A cable chain lies down and lifts off again as a carriage travels along an overhead beam. This part supports the chain over the last stretch of the beam.

Positions run from the part's outer end.
- The chain is 84 mm wide and 45 mm high, and weighs about 1.5 kg/m with its cables. It rests on the part from 175 mm onward, and its loop bulges out to 20 mm.
- The next support begins at 1,840 mm.
- Three level hangers, each 30 mm wide, stand at 340, 940 and 1,540 mm. Each has two M3 threads, 28 mm either side of the chain's middle.
- The chain must not wander sideways or catch on anything as its loop rolls along at up to 0.5 m/s.
- Indoor moulding hall, some oil mist.
- 200 a year.

The chain needs a smooth floor and two low sides, so this is a folded channel in 2 mm DC01 sheet, laser-cut and powder-coated. It is 1,839 mm long, which leaves 1 mm to the next support.

Outside width is 94 mm. Between the bends the floor is flat for 86 mm, so the 84 mm chain lies level as long as it keeps within 1 mm of the middle. Between the walls there are 90 mm, or 3 mm of play each side; over the last 2 mm of that, the chain's edge rides up the bend's inside radius, by 2 mm at most, before the wall stops it. The walls stand 18 mm high over the bend: enough to guide a 45 mm chain and to stiffen the 340 mm overhang at the outer end.

The six M3 holes are countersunk from above, so the screw heads lie flush with the floor and the rolling links have nothing to hit.

The model, in CadQuery:

```python
"""Far tray."""

import cadquery as cq


def row(pitch, count, middle=0):
    return [middle + (k - (count - 1) / 2) * pitch for k in range(count)]


CLEAR = {3: 3.4, 4: 4.5, 5: 5.5, 6: 6.6, 8: 9, 10: 11, 12: 13.5, 20: 22}  # ISO 273 medium
SUNK_HEAD = 2.24  # ISO 10642, in diameters
SHEET = 2
HANGER_XS = [-1385 - 600 * k for k in range(8)]
TRAY_W = 94
TRAY_H = 18
FAR_TRAY = (-5925, -4086)
TRAY_SCREW_YS = row(56, 2)

span = FAR_TRAY

length = span[1] - span[0]
inside = (
    cq.Workplane("XY", origin=(0, 0, SHEET))
    .box(length, TRAY_W - 2 * SHEET, TRAY_H - SHEET, centered=(False, True, False))
    .edges("|X").edges("<Z").fillet(SHEET)
)
channel = (
    cq.Workplane("XY")
    .box(length, TRAY_W, TRAY_H, centered=(False, True, False))
    .edges("|X").edges("<Z").fillet(2 * SHEET)
    .cut(inside)
)

screws = [(x - span[0], y) for x in HANGER_XS if span[0] < x < span[1] for y in TRAY_SCREW_YS]
channel = (
    channel.copyWorkplane(cq.Workplane("XY", origin=(0, 0, SHEET)))
    .pushPoints(screws)
    .cskHole(CLEAR[3], SUNK_HEAD * 3, 90)
)

result = channel
```
